Behind a self-cleaning toilet, this base lies loose on a flat floor that may get damp and carries the electrical units, two a year. Places run in mm right and rearward from the control board's centre, whose M3 standoffs form a 92 x 60 rectangle: lift driver (386, -95) and supply (442, -95), each with M4 holes 156 apart front to back; breaker (365, 50), 86 apart sideways; safety relay (116, 35), 116 apart front to back; terminal strip (70, -60), M3, 60 apart sideways; earth screw M4 (280, 75); cable clip M4 (-40, -185). The units weigh about 2.5 kg, the breaker stands 140 mm tall on a 70 mm base, nothing may project below, and the floor ends 245 mm behind the board.

Nothing may project below, so nuts are out and every screw needs a thread in the base itself. That sets the thickness: 5 mm gives M4 seven turns, and keeps the plate flat when it is carried with the tall breaker on it.

It is one piece of 5052, 530 x 300 mm, laser-cut, drilled and tapped. It reaches 105 mm behind the board's centre, well inside the floor. All units share one metal plate, so a single earth screw bonds it.

Between relay and breaker there is a bare area with no screws. A window of 155 x 210 mm there saves 0.43 kg, and leaves at least 13 mm of metal beside the nearest threads. The window has 20 mm corners and the outline 10 mm ones, and all cut edges are deburred before painting, so that nothing sharp meets hands or leads. White paint, left off round the earth screw, protects the plate on a damp floor.

CAD program (OpenSCAD, mm):

```openscad
// Electrics tray. Its underside is z = 0; x runs right and y rearward, and the control board's centre is at (0, 395).

$fn = 96;
eps = 0.01;

BOARD_HOLES = [92, 60];
STRIP_HOLES = 60;
TRAY_X = [-55, 475];
TRAY_Y = [200, 500];
TRAY_T = 5;
TRAY_R = 10;
TRAY_WINDOW = [[150, 305], [245, 455], 20];  // lightens the tray between its units
UNIT_HOLES = 156;
DRIVER_AT = [386, 300];
SUPPLY_AT = [442, 300];
BREAKER_HOLES = 86;
BREAKER_AT = [365, 445];
RELAY_HOLES = 116;
RELAY_AT = [116, 430];
BOARD_AT = [0, 395];
STRIP_AT = [70, 335];
EARTH_AT = [280, 470];
TRAY_CLIP_AT = [-40, 210];
SIDES = [-1, 1];

UNIT_SCREWS = concat(
    [for (unit = [[DRIVER_AT, UNIT_HOLES], [SUPPLY_AT, UNIT_HOLES], [RELAY_AT, RELAY_HOLES]], j = SIDES)
        unit[0] + [0, j * unit[1] / 2]],
    [for (i = SIDES) BREAKER_AT + [i * BREAKER_HOLES / 2, 0]]
);
TRAY_POSTS = [for (i = SIDES, j = SIDES) BOARD_AT + [i * BOARD_HOLES[0] / 2, j * BOARD_HOLES[1] / 2]];
TRAY_STRIP = [for (i = SIDES) STRIP_AT + [i * STRIP_HOLES / 2, 0]];

// A rectangle from us[0] to us[1] in x and vs[0] to vs[1] in y, with corners of radius r.
module rectangle(us, vs, r) {
    offset(r = r)
        offset(delta = -r)
            translate([us[0], vs[0]])
                square([us[1] - us[0], vs[1] - vs[0]]);
}

// Holes of diameter d through the tray.
module holes(d, points) {
    for (p = points)
        translate([p[0], p[1], -eps])
            cylinder(d = d, h = TRAY_T + 2 * eps);
}

difference() {
    linear_extrude(height = TRAY_T)
        rectangle(TRAY_X, TRAY_Y, TRAY_R);

    holes(4, concat(UNIT_SCREWS, [EARTH_AT, TRAY_CLIP_AT]));
    holes(3, concat(TRAY_POSTS, TRAY_STRIP));

    translate([0, 0, -eps])
        linear_extrude(height = TRAY_T + 2 * eps)
            rectangle(TRAY_WINDOW[0], TRAY_WINDOW[1], TRAY_WINDOW[2]);
}
```
